- Closes a motor's drive end, carries its main bearing and bolts it to the machine. 3,000 a year.
- Datum: mounting face; positions run rearward, angles from horizontal.
- Machine: 130 j6 spigot, at most 3.5 high; four M10 screws on a 165 circle at 0, 90, 180 and 270°, fitted from behind. Room: 210 across.
- Housing: 142 square, front end at 19, bore 136 x 6.5 deep, sealed by a 2 mm O-ring. Four M6 bolts on a 165 circle at 45° to the screws, tips at 2. A 4 mm dowel on a 146 circle at 45°, 7 proud.
- Bearing: 47 x 12, from 12 to 24. Its cap has a 47 mm spigot from 24 to 29.3, which clamps the outer ring, and is drawn up by four M4 x 30 screws on a 54 circle at 0, 90, 180 and 270°; tips at 34.5.
- Shaft seal: 32 x 5, from 2.
- Bearing load: 750 N across, 200 N along. Torque 27 Nm.
- Coolant mist, 95 °C.

A bearing seat, a spigot and a flange in one piece, 3,000 times a year, pay for a die. I cast it in A380 and turn only the seats and faces.

A solid block between hub and flange would cast badly. An 89 mm recess in front leaves a 3.5 mm web, and sixteen ribs take the bearing's 750 N from the hub to the recess wall. The corners are cored too.

The flange is 185 mm across and 6 mm thick, with 12 mm lugs under the M10 heads. The M6 threads run from 19 to 6, which gives 13 mm, over two diameters. A 14 mm counterbore clears each tip.

The cap screws seat at 5.5. With a 1 mm sealing washer and a 4 mm head they end 0.5 mm behind the mounting face. The dowel's rib is 12 mm wide, which leaves 3.9 mm on each side of its 4.2 mm hole.

The model, in FreeCAD:

```python
"""Front shield."""

import FreeCAD as App
import Part
from FreeCAD import Vector
from math import cos, radians, sin, sqrt, tan

HOUSING_AT = 19
BODY = 142
BODY_R = 20
STOCK = 0.6  # on cast faces that are machined
REGISTER_D = 136
SPIGOT_D, SPIGOT_L, SPIGOT_BORE = REGISTER_D - 0.05, 6, 129
O_RING_D = 133
O_GROOVE_W = 2.8
O_RING_AT = 2.8
POCKET_BOSS_D = 16.6
BESIDE_SPIGOT = REGISTER_D / 2 + 1.1
DIAGONALS = (45, 135, 225, 315)
DOWEL = (4, 16)
DOWEL_SLIP_D = 4.2
DOWEL_CIRCLE, DOWEL_ANGLE = 146, 45  # the dowel clocks the shield to the housing
DOWEL_RIB = 3 * DOWEL[0]  # the front shield's rib round the dowel: 1.5 diameters of metal on each side of its centre
FRONT_DOWEL_L = 11  # its hole there is cored and drilled deeper than the dowel needs, which keeps the foot of that rib thin
FLANGE_D, FLANGE_T, FLANGE_EDGE = 185, 6, 0.8
BOLT_CIRCLE, MOUNT_D, LUG_D, LUG_T = 165, 11, 19, 12
LUG_POCKET, FRONT_POCKETS = (12, 3.4), (2.1, 6.8, 1.5)  # the corner pockets' wall, rib and radius
PILOT_D, PILOT_H = 130, 3
FACE_GROOVE = (114, 124)
RECESS_D, RECESS_FLOOR, WEB = 89, 17, 3.5
RIB_ANGLES, RIB_TOP, RIB_W, RIB_BLEND, CREST_R = (15, 35, 55, 75), 7, 2.2, 2.5, 0.7
NOSE_D, NOSE_AT, HUB_D, HUB_AT = 45, 2, 56, 6.5
HUB_END = 29
CAP_CIRCLE, CAP_BOSS_D, CAP_BOSS_AT, CAP_WEB_R, CAP_WEB_AT, LOBE_FLARE = 54, 13, 5.5, 33.5, 8.5, 25
TIE_SINK_D = 14
TIE_SINK_L = 6
TIE_M = 6
SEAL_D, SEAL_W = 32, 5
SEAL_LIP_D, SEAL_LIP_END, RELIEF_D = 29, 9, 42
FRONT_BEARING, FRONT_BEARING_AT = (25, 47, 32, 12), 12
TAP_DRILL = {3: 2.5, 4: 3.3, 5: 4.2, 6: 5}
CLEARANCE = {3: 3.4, 4: 4.5, 5: 5.5, 6: 6.6}
ORIGIN, X, Y, Z = Vector(0, 0, 0), Vector(1, 0, 0), Vector(0, 1, 0), Vector(0, 0, 1)


def polar(radius, angle):
    return radius * cos(radians(angle)), radius * sin(radians(angle))


def on_circle(diameter, angles):
    return [polar(diameter / 2, a) for a in angles]


def lean(height, angle):
    return height * tan(radians(angle))


def turned(shape, angles):
    """Copies of a shape, turned about z."""
    return [shape.rotated(ORIGIN, Z, a) for a in angles]


def bend(before, corner, after, radius, inset):
    """Start, middle and end of a rounded corner; the inset moves both sides to the left."""
    before, corner, after = (Vector(p[0], p[1], 0) for p in (before, corner, after))
    a, b = (corner - before).normalize(), (after - corner).normalize()
    half = a.getAngle(b) / 2
    corner = corner + Z.cross(a + b) * (inset / (1 + a.dot(b)))
    if not radius:
        return corner, corner, corner
    r = radius - inset if a.cross(b).z > 0 else radius + inset
    length = r * tan(half)
    return corner - a * length, corner + (b - a).normalize() * (r / cos(half) - r), corner + b * length


def strung(bends):
    """The edges along a row of corners, from the first to the last."""
    edges = []
    for i, (start, middle, end) in enumerate(bends):
        if i:
            edges.append(Part.LineSegment(bends[i - 1][2], start).toShape())
        if (end - start).Length > 1e-6:
            edges.append(Part.Arc(start, middle, end).toShape())
    return edges


def outline(points, inset=0):
    """A polygon; a third number rounds that corner. An inset needs the points counterclockwise."""
    bends = [bend(points[i - 1], p, points[(i + 1) % len(points)], p[2] if len(p) == 3 else 0, inset)
             for i, p in enumerate(points)]
    return Part.Wire(strung(bends) + [Part.LineSegment(bends[-1][2], bends[0][0]).toShape()])


def slot(spacing, radius):
    """A slot along x, with the given distance between the centres of its ends."""
    h, r = spacing / 2, radius
    return Part.Wire([
        Part.LineSegment(Vector(-h, -r, 0), Vector(h, -r, 0)).toShape(),
        Part.Arc(Vector(h, -r, 0), Vector(h + r, 0, 0), Vector(h, r, 0)).toShape(),
        Part.LineSegment(Vector(h, r, 0), Vector(-h, r, 0)).toShape(),
        Part.Arc(Vector(-h, r, 0), Vector(-h - r, 0, 0), Vector(-h, -r, 0)).toShape()])


def tapered(plan, start, end, angle):
    """A drafted solid between two heights; plan gives its wire for an inset."""
    first = plan(0).translated(Vector(0, 0, start))
    last = plan(lean(abs(end - start), angle)).translated(Vector(0, 0, end))
    return Part.makeLoft([first, last], True, True)


def profile(points):
    """Half a section, as (radius, z), to be revolved about z."""
    return Part.Face(outline(points)).rotated(ORIGIN, X, 90)


def revolved(face):
    return face.revolve(ORIGIN, Z, 360)


def outside_of(line, radius):
    """What the lathe takes off outside a line of (radius, z)."""
    return profile([*line, *((radius, z) for r, z in (line[-1], line[0]) if r != radius)])


def inside_of(line):
    return outside_of(line, 0)


def core_draft(depth):
    """Degrees of draft on a core of that depth in aluminium."""
    return 10 / sqrt(depth)


def both_sides(points):
    return [(x, -y, *r) for x, y, *r in points] + [p for p in points[::-1] if p[1]]


def pocket_pair(mouth, floor, inner, wall, rib_width, radius):
    """Two cored pockets outside the radius inner, one on each side of a rib and a boss that lie along x."""
    side = BODY / 2 - wall
    corner, boss, rib = side * sqrt(2), POCKET_BOSS_D / 2, rib_width / 2
    neck = BOLT_CIRCLE / 2 - boss + 1
    points = [(rib, rib), (neck, rib), (neck + 3, boss), (corner - boss, boss), (corner / 2, corner / 2)]
    # centres of the roundings where the rib and the wall meet the circle
    reach = inner + radius
    at_rib = Vector(sqrt(reach ** 2 - (rib + radius) ** 2), rib + radius, 0)
    along = sqrt(reach ** 2 - (side - radius) ** 2)
    at_wall = Vector(side - radius + along, side - radius - along, 0) * (1 / sqrt(2))

    def plan(inset):
        r = radius - inset

        def rounding(centre, normal):
            to_circle = centre * (-1 / reach)
            return centre + to_circle * r, centre + (to_circle + normal).normalize() * r, centre + normal * r

        first = rounding(at_rib, Vector(0, -1, 0))
        last = rounding(at_wall, Vector(1, 1, 0).normalize())[::-1]
        bends = [bend(points[i - 1], points[i], points[i + 1], radius, inset) for i in (1, 2, 3)]
        middle = (last[2] + first[0]).normalize() * (inner + inset)
        return Part.Wire(strung([first, *bends, last]) + [Part.Arc(last[2], middle, first[0]).toShape()])

    pocket = tapered(plan, mouth, floor, core_draft(abs(floor - mouth)))
    return [pocket, pocket.mirror(ORIGIN, Y)]


def corner_pockets(mouth, floor, inner, wall, rib_width, radius, dowel_rib=0):
    """A pair on each diagonal; the rib that takes the dowel may be wider than the other three."""
    pockets = []
    for a in DIAGONALS:
        rib = max(rib_width, dowel_rib) if a == DOWEL_ANGLE else rib_width
        for pocket in pocket_pair(mouth, floor, inner, wall, rib, radius):
            pockets += turned(pocket, [a])
    return pockets


def cored_leads(places, mouth, floor, diameter):
    """Tapered pins, which leave less for the drill and keep the metal round them thin."""
    depth = abs(floor - mouth)
    way = Vector(0, 0, 1 if floor > mouth else -1)
    return [Part.makeCone(diameter / 2, diameter / 2 - lean(depth, core_draft(depth)), depth, Vector(*p, mouth), way) for p in places]


def drilled(diameter, depth):
    """Half a blind hole that goes down from z = 0 and ends in the drill's point."""
    r = diameter / 2
    return profile([(0, 0), (r, 0), (r, -depth), (0, -depth - lean(r, 31))])


def blind(diameter, depth):
    return revolved(drilled(diameter, depth))


FACE_TO = FLANGE_D / 2 + 2
DOWEL_AT = polar(DOWEL_CIRCLE / 2, DOWEL_ANGLE)


def spigot_line(seat, way):
    """From the spigot's tip to the rim of its seat; it points along z by way."""
    return [(SPIGOT_D / 2 - 0.8, seat + way * (SPIGOT_L + STOCK)), (SPIGOT_D / 2, seat + way * (SPIGOT_L - 0.8)), (SPIGOT_D / 2, seat), (FACE_TO, seat)]


def groove_line(seat, way):
    a, b = (seat + way * (O_RING_AT + k * O_GROOVE_W / 2) for k in (-1, 1))
    return [(O_RING_D / 2, a), (O_RING_D / 2, b)]


def cast_spigot(seat, way):
    """The spigot as cast, from its root round its tip."""
    r, tip = SPIGOT_D / 2 + STOCK, seat + way * SPIGOT_L
    return [(r + 0.25, seat + way * STOCK), (r, tip), (SPIGOT_BORE / 2, tip)]


FLANGE_LINE = [(PILOT_D / 2 - 0.5, -PILOT_H), (PILOT_D / 2, 0.5 - PILOT_H), (PILOT_D / 2, 0), (FLANGE_D / 2 - FLANGE_EDGE, 0),
               (FLANGE_D / 2, FLANGE_EDGE), (FLANGE_D / 2, FLANGE_T - FLANGE_EDGE), (FLANGE_D / 2 - FLANGE_EDGE / 2, FLANGE_T)]
SEAL_LINE = [(SEAL_D / 2 + 0.3, NOSE_AT), (SEAL_D / 2, NOSE_AT + 0.6), (SEAL_D / 2, NOSE_AT + SEAL_W)]
FRONT_SEAT_LINE = [(FRONT_BEARING[1] / 2 + 0.4, HUB_END), (FRONT_BEARING[1] / 2, HUB_END - 0.7), (FRONT_BEARING[1] / 2, FRONT_BEARING_AT),
                   (RELIEF_D / 2, FRONT_BEARING_AT), (RELIEF_D / 2, SEAL_LIP_END), (SEAL_LIP_D / 2, SEAL_LIP_END), (SEAL_LIP_D / 2, NOSE_AT + SEAL_W)]
CAP_ANGLES = (0, 90, 180, 270)


def front_shield_casting():
    face, nose, seat, hub_end = -STOCK, -PILOT_H - STOCK, HOUSING_AT + STOCK, HUB_END + STOCK
    recess, bore, web_back = RECESS_D / 2, FRONT_BEARING[1] / 2 - STOCK, RECESS_FLOOR + WEB
    # square body, and the four lugs behind the mounting holes
    half, r = BODY / 2 + 0.3, BODY_R + 0.3
    square = [(-half, -half, r), (half, -half, r), (half, half, r), (-half, half, r)]
    shield = tapered(lambda inset: outline(square, inset), FLANGE_T, seat, 1.3)
    lug = mounting_lug().translated(Vector(BOLT_CIRCLE / 2 - LUG_D / 4, 0, 0))
    shield = shield.multiFuse(turned(lug, CAP_ANGLES))
    shield = shield.cut(Part.makeCylinder(SPIGOT_D / 2 - 1, 2 * HUB_END, Vector(0, 0, -HUB_END)))
    # hub, recess, centring spigot, flange and the spigot for the housing
    shield = shield.fuse(revolved(profile([
        (SEAL_LIP_D / 2 - STOCK, FLANGE_T), (SEAL_D / 2 - 0.9, FLANGE_T), (SEAL_D / 2 - STOCK, NOSE_AT),
        (NOSE_D / 2, NOSE_AT, 0.8), (NOSE_D / 2 + 0.3, HUB_AT, 0.8), (HUB_D / 2, HUB_AT, 1), (HUB_D / 2 + 0.6, RECESS_FLOOR, 1.5),
        (recess - 1, RECESS_FLOOR, 1.5), (recess, nose),
        (FACE_GROOVE[0] / 2, nose), (FACE_GROOVE[0] / 2 + 0.4, face, 1), (FACE_GROOVE[1] / 2 - 0.4, face, 1), (FACE_GROOVE[1] / 2, nose),
        (PILOT_D / 2 + STOCK, nose), (PILOT_D / 2 + STOCK + 0.2, face), (FLANGE_D / 2 + STOCK, face), (FLANGE_D / 2 + STOCK + 0.25, FLANGE_T),
        (SPIGOT_D / 2 + STOCK + 0.25, FLANGE_T), *cast_spigot(HOUSING_AT, 1),
        (SPIGOT_BORE / 2 - 0.7, 3, 1.5), (recess + WEB, 3, 2), (recess + WEB - 1, web_back, 2),
        (HUB_D / 2 + 0.6, web_back, 1.5), (HUB_D / 2 + 0.2, hub_end), (bore, hub_end), (bore - 0.75, FRONT_BEARING_AT + STOCK),
        (RELIEF_D / 2 - STOCK, FRONT_BEARING_AT + STOCK), (RELIEF_D / 2 - STOCK - 0.2, SEAL_LIP_END + STOCK), (SEAL_LIP_D / 2 - 0.3, SEAL_LIP_END + STOCK)])))
    shield = shield.removeSplitter()
    # sixteen ribs across the recess
    shield = shield.multiFuse(turned(recess_rib(), [quarter + a for quarter in CAP_ANGLES for a in RIB_ANGLES])).removeSplitter()
    # bosses for the cap screws, outside the bearing seat
    shield = shield.multiFuse(cap_bosses()).removeSplitter()
    # pockets in the corners and in the lugs
    cores = corner_pockets(seat, WEB - STOCK, BESIDE_SPIGOT, *FRONT_POCKETS, DOWEL_RIB)
    length, width = LUG_POCKET
    lug_pocket = tapered(lambda inset: slot(length - width, width / 2 - inset), LUG_T, WEB, core_draft(LUG_T - WEB))
    lug_pocket = lug_pocket.rotated(ORIGIN, Z, 90).translated(Vector((BODY + width) / 2 + 0.5, 0, 0))
    cores += turned(lug_pocket, CAP_ANGLES)
    # cored leads for the cap screws, the tie bolts, the dowel and the mounting holes
    cores += cored_leads(on_circle(CAP_CIRCLE, CAP_ANGLES), CAP_BOSS_AT, RECESS_FLOOR - 1, CLEARANCE[4] - 0.5)
    cores += cored_leads(on_circle(CAP_CIRCLE, CAP_ANGLES), hub_end, RECESS_FLOOR + 1, CLEARANCE[4] - 0.5)
    cores += cored_leads(on_circle(BOLT_CIRCLE, DIAGONALS), seat, TIE_SINK_L + 1.5, TAP_DRILL[TIE_M] - 0.5)
    cores += cored_leads([DOWEL_AT], seat, HOUSING_AT - FRONT_DOWEL_L, DOWEL_SLIP_D - 0.5)
    for p in on_circle(BOLT_CIRCLE, CAP_ANGLES):
        cores.append(Part.makeCone(MOUNT_D / 2 - 0.3, MOUNT_D / 2 - 0.8, FLANGE_T - face, Vector(*p, face)))
        cores.append(Part.makeCone(MOUNT_D / 2 - 0.8, MOUNT_D / 2 - 0.3, LUG_T - FLANGE_T, Vector(*p, FLANGE_T)))
    for p in on_circle(BOLT_CIRCLE, DIAGONALS):
        cores.append(Part.makeCone(TIE_SINK_D / 2 - 0.4, TIE_SINK_D / 2 - 0.9, TIE_SINK_L - 0.5 - face, Vector(*p, face)))
    for core in cores:
        shield = shield.cut(core)
    return shield


def rounded_at(shape, height, radius):
    """Fillets the edges that lie at that height."""
    return shape.makeFillet(radius, [e for e in shape.Edges if abs(e.CenterOfMass.z - height) < 0.01])


def mounting_lug():
    lug = tapered(lambda inset: slot(LUG_D / 2, LUG_D / 2 - inset), FLANGE_T, LUG_T, 5)
    return rounded_at(lug, LUG_T, 1)


def recess_rib():
    """Its crest is rounded, and its ends blend into the hub and the wall."""
    height, hub, wall = RECESS_FLOOR + 1 - RIB_TOP, HUB_D / 2, RECESS_D / 2
    half = RIB_W / 2 + lean(height, 3)
    plan = both_sides([(hub - 2, half + 2), (hub + 1.2, half, RIB_BLEND), (wall - 1.8, half, RIB_BLEND), (wall + 1.4, half + 2.5)])
    rib = tapered(lambda inset: outline(plan, inset), RECESS_FLOOR + 1, RIB_TOP, 3)
    return rounded_at(rib, RIB_TOP, CREST_R)


def cap_lobe(foot):
    """The seat of a cap screw, which widens into the hub."""
    def plan(inset):
        r, root = CAP_BOSS_D / 2 + 0.4 - inset, NOSE_D / 2 - 4 - CAP_CIRCLE / 2 + inset
        x, y = polar(r, 90 - LOBE_FLARE)
        wide = y + lean(x - root, LOBE_FLARE)
        flanks = Part.makePolygon([Vector(x, y, 0), Vector(root, wide, 0), Vector(root, -wide, 0), Vector(x, -y, 0)])
        return Part.Wire([Part.Arc(Vector(x, -y, 0), Vector(r, 0, 0), Vector(x, y, 0)).toShape(), *flanks.Edges])

    return rounded_at(tapered(plan, foot, CAP_BOSS_AT, 3), CAP_BOSS_AT, CREST_R)


def cap_bosses():
    r, middle = CAP_BOSS_D / 2, RECESS_FLOOR + WEB / 2
    lobe = cap_lobe(middle).translated(Vector(CAP_CIRCLE / 2, 0, 0))
    post = Part.makeCone(r + 0.4, r - 0.1, HUB_END + STOCK - middle, Vector(CAP_CIRCLE / 2, 0, middle))
    # each is webbed to the ribs beside it, so that no knife edge stands in the die
    plan = [polar(radius, way * RIB_ANGLES[0]) for radius, way in ((HUB_D / 2, -1), (CAP_WEB_R, -1), (CAP_WEB_R, 1), (HUB_D / 2, 1))]
    web = tapered(lambda inset: outline(plan, inset), middle, CAP_WEB_AT, 3.5)
    boss = lobe.fuse(post).fuse(web).removeSplitter()
    boss = boss.cut(Part.makeCylinder(FRONT_BEARING[1] / 2 + 1, HUB_END, Vector(0, 0, SEAL_LIP_END - 1)))
    return [b for solid in boss.Solids for b in turned(solid, CAP_ANGLES)]


shield = front_shield_casting()
# flange side
cuts = [Part.makeCylinder(FACE_TO, 1, Vector(0, 0, -PILOT_H - 1)),
        revolved(outside_of(FLANGE_LINE, FACE_TO)),
        revolved(inside_of(SEAL_LINE))]
# housing side
cuts += [Part.makeCylinder(FACE_TO, 1, Vector(0, 0, HUB_END)),
         revolved(inside_of(FRONT_SEAT_LINE)),
         revolved(outside_of(spigot_line(HOUSING_AT, 1), FACE_TO)),
         revolved(outside_of(groove_line(HOUSING_AT, 1), FACE_TO)),
         blind(DOWEL_SLIP_D, FRONT_DOWEL_L).translated(Vector(*DOWEL_AT, HOUSING_AT))]
# mounting holes, tie bolt holes and cap screw holes
for p in on_circle(BOLT_CIRCLE, CAP_ANGLES):
    cuts.append(Part.makeCylinder(MOUNT_D / 2, LUG_T, Vector(*p, 0)))
for p in on_circle(BOLT_CIRCLE, DIAGONALS):
    cuts.append(Part.makeCylinder(TIE_SINK_D / 2, TIE_SINK_L, Vector(*p, 0)))
    cuts.append(Part.makeCylinder(TIE_M / 2, HOUSING_AT, Vector(*p, 0)))
for p in on_circle(CAP_CIRCLE, CAP_ANGLES):
    cuts.append(Part.makeCylinder(CLEARANCE[4] / 2, HUB_END, Vector(*p, 0)))
for tool in cuts:
    shield = shield.cut(tool)

result = shield.removeSplitter()
Part.show(result)
```
